- Keeps a rope rocker in its place along a cross shaft on top of a grab.
- Datum: the shaft's middle. The fixed lug's outer face is at 130 mm, the rocker hub's inner face at 182.5 mm. The rocker needs 0.5 mm of end play.
- Shaft: 89.92 mm, fixed.
- Rocker hub: 135 mm outside, with a bronze bush of 90 to 100 mm diameter flush with its face. It swings about 11° either way.
- Load: 31 kN of inward thrust when the grab is lifted from a slope.
- 120 a year, two per grab.

The thrust is pure compression, so a ring of tube is enough. 107 mm is no stock size, so it is turned from S355 tube of 114.3 by 14.2 mm. At 107 mm outside with an 8 mm wall, it has 2,488 mm² of section, and 31 kN presses it with 12 MPa.

The length is 52 mm in a gap of 52.5 mm, which gives the rocker its end play. The 91 mm bore slides over the shaft with about 1 mm to spare before paint, since the spacer locates nothing sideways.

The ring is wide enough to reach past the bush's 100 mm edge, so it bears on the steel hub as well as on the bronze. The motion is slow and small, and the thrust comes only on slopes, so plain turned ends will do. Sawn ones will not: a cut that is 0.5 mm too long or out of square takes up all the end play, and its burr scores the bronze. Both ends are faced square, to 52 mm +0/−0.2 mm, and deburred.

The part in CadQuery (millimetres):

```python
"""Shaft spacer. The shaft runs along z; z = 0 is the end at the lug, 130 mm from the shaft's middle."""

import cadquery as cq

END_PLAY = 0.5
HEAD_LUG_X = 80
HEAD_LUG_T = 50
ROCKER_X = 240
ROCKER_W = 115
SPACER_D, SPACER_T, SPACER_L = 107, 8, ROCKER_X - ROCKER_W / 2 - HEAD_LUG_X - HEAD_LUG_T - END_PLAY
bore = SPACER_D - 2 * SPACER_T

result = cq.Workplane("XY").circle(SPACER_D / 2).circle(bore / 2).extrude(SPACER_L)
```
